In a push-button wire terminal this piece joins a motor wire at one end to two supply wires at the other, at 3 V and up to 0.23 A. Heights are from the nylon housing's underside, lengths from its middle. The underside has a groove 18.2 × 4.22 mm and 0.5 deep; slots 1.1 × 4.5 mm, centred 8.6 mm either way, lead up through the 1.5 mm floor. Wires enter by ports 4.2 mm wide, from 3.7 to 7.2 mm high, in the end walls of the 8.5 mm high housing. Inside each port a flat jaw, 6.7 to 8.5 mm out and 5.4 mm high when empty, presses the bare wire upward with 8 N. A 3 N tug must not free a wire. Yearly need: 100,000.

Brass C260, 0.5 mm thick, conducts well and bends without cracking; tin keeps the contact clean. It is stamped as a flat strip with both ends bent up, so one piece serves both ports. The back is 4.3 mm wide and is pressed into the 4.22 mm groove.

Each leg has a window for the wires, and a 2.2 mm wide tooth hangs in it. The tooth leans inward at 45 degrees and its tip stands on the jaw at 5.4 mm, so a pull on the wire makes it bite. Friction alone, 2 × 0.2 × 8 N, holds 3.2 N on a single wire. Where two wires share the jaw the bite must add the rest, which needs a test.

A folded tooth would not pass the 1.1 mm slot. The teeth are therefore stamped straight and folded in through the ports after fitting. Under 8 N at a 1 mm lever the tooth's root sees 87 MPa, and the leg's two 0.65 mm sides beside the window about 150, which half-hard strip bears.

CAD program (CadQuery, mm):

```python
"""Contact strip. A tooth hangs in the window of each leg. Both are stamped straight, and folded in through the ports once the strip is in the housing."""

from math import cos, radians, sin
import cadquery as cq

PORT_LOW = 3.7
JAW_Z = 5.4
STRIP_T, STRIP_W, STRIP_L, STRIP_H, STRIP_R = 0.5, 4.3, 18.2, 8.2, 0.4
STRIP_WINDOW_W, TOOTH_W, TOOTH_L, TOOTH_ANGLE = 3, 2.2, 1.4, 45  # the tooth is raked against the pull and stands on the jaw
TOOTH_ROOT = JAW_Z + TOOTH_L * cos(radians(TOOTH_ANGLE)) + (STRIP_R + STRIP_T) * sin(radians(TOOTH_ANGLE))
TOOTH_FLAT = TOOTH_L + radians(TOOTH_ANGLE) * (STRIP_R + STRIP_T / 2)


def strip_window(tooth):
    """The window through both legs, by heights over the strip's back; the tooth hangs down so far past its root."""
    window = (
        cq.Workplane("XY", origin=(0, 0, PORT_LOW))
        .box(2 * STRIP_L, STRIP_WINDOW_W, TOOTH_ROOT + STRIP_T / 2 - PORT_LOW, centered=(True, True, False))
        .edges("|X")
        .fillet(STRIP_T / 2)
    )
    tongue = cq.Workplane("XY", origin=(0, 0, TOOTH_ROOT - tooth)).box(
        2 * STRIP_L, TOOTH_W, STRIP_H, centered=(True, True, False)
    )
    return window.cut(tongue)


def bend_point(radius, angle):
    """A point of the tooth's bend, as (x, z), so many degrees past the root."""
    a = radians(angle)
    return (STRIP_L / 2 - STRIP_T - STRIP_R + radius * cos(a), TOOTH_ROOT - radius * sin(a))


folded = True

inside = (
    cq.Workplane("XY", origin=(0, 0, STRIP_T))
    .box(STRIP_L - 2 * STRIP_T, STRIP_W, STRIP_H, centered=(True, True, False))
    .edges("|Y and <Z")
    .fillet(STRIP_R)
)
strip = (
    cq.Workplane("XY")
    .box(STRIP_L, STRIP_W, STRIP_H, centered=(True, True, False))
    .edges("|Y and <Z")
    .fillet(STRIP_R + STRIP_T)
    .cut(inside)
    .cut(strip_window(0 if folded else TOOTH_FLAT))
)

if folded:
    reach = (-TOOTH_L * sin(radians(TOOTH_ANGLE)), -TOOTH_L * cos(radians(TOOTH_ANGLE)))
    outer = STRIP_R + STRIP_T
    inner_end = bend_point(STRIP_R, TOOTH_ANGLE)
    tooth = (
        cq.Workplane("XZ")
        .moveTo(*bend_point(outer, 0))
        .threePointArc(bend_point(outer, TOOTH_ANGLE / 2), bend_point(outer, TOOTH_ANGLE))
        .line(*reach)
        .lineTo(inner_end[0] + reach[0], inner_end[1] + reach[1])
        .lineTo(*inner_end)
        .threePointArc(bend_point(STRIP_R, TOOTH_ANGLE / 2), bend_point(STRIP_R, 0))
        .close()
        .extrude(TOOTH_W / 2, both=True)
    )
    strip = strip.union(tooth).union(tooth.mirror("YZ"))

result = strip
```
